An adjusting screw sets a valve spring's force, and something has to sit between the two. The screw is an ISO 4026 M10 with a flat tip of 7 mm and turns when the fitter changes the setting. The spring is 17 mm outside, of 3.4 mm wire, and pushes with up to 880 N.

Both lie in a bore of 17.5 mm with a flat roof, through which the screw enters. Taking the roof as datum, the spring's upper end stands 10.2 mm below it at the highest setting and 3.4 mm below it at the lowest. The spring must stay central and must not be twisted by the screw.

Oil surrounds everything, and movement is rare. We need 3,000 a year.

A small disc with a spigot does this. It is turned complete from 11SMnPb30 bar in one set-up; the stress does not ask for better steel.

The disc is 17.3 mm across, 0.2 under the bore, so it slides without tipping. The spring is 10.2 mm inside, and a 9.7 mm spigot, 3 mm long with a chamfered end, keeps it central.

Thickness is the one tight size. At the lowest setting there are 3.4 mm between spring and roof, so the disc is 3 mm and keeps 0.4 mm clear. That is strong enough: the screw's tip bears behind the spigot, where the disc is 6 mm thick, and 880 N, acting about 2 mm outside the spigot's foot, bends the 3 mm there with some 38 MPa.

The back is plain and flat. The screw's tip turns on it while the disc stays still with the spring.

CAD program (CadQuery, mm):

```python
"""Pressure follower. Z = 0 is its plain back, where the screw's tip bears; the spigot points up here, but down in the bore."""

import cadquery as cq

FOLLOWER_T = 3
SPIGOT_L = 3


class Pressure:
    """The bore that the follower slides in, and the spring's wire and outside diameter."""
    bore = 17.5
    wire, spring_d = 3.4, 17


def spring_plate(s, d, t):
    spigot = s.spring_d - 2 * s.wire - 0.5
    return [(d - 0.6, 0), (d, 0.3), (d, t), (spigot, t), (spigot, t + SPIGOT_L - 0.5), (spigot - 1, t + SPIGOT_L)]


s = Pressure
outside = spring_plate(s, s.bore - 0.2, FOLLOWER_T)

result = (
    cq.Workplane("XZ")
    .polyline([(0, 0)] + [(d / 2, z) for d, z in outside] + [(0, FOLLOWER_T + SPIGOT_L)])
    .close()
    .revolve(360, (0, 0, 0), (0, 1, 0))
)
```
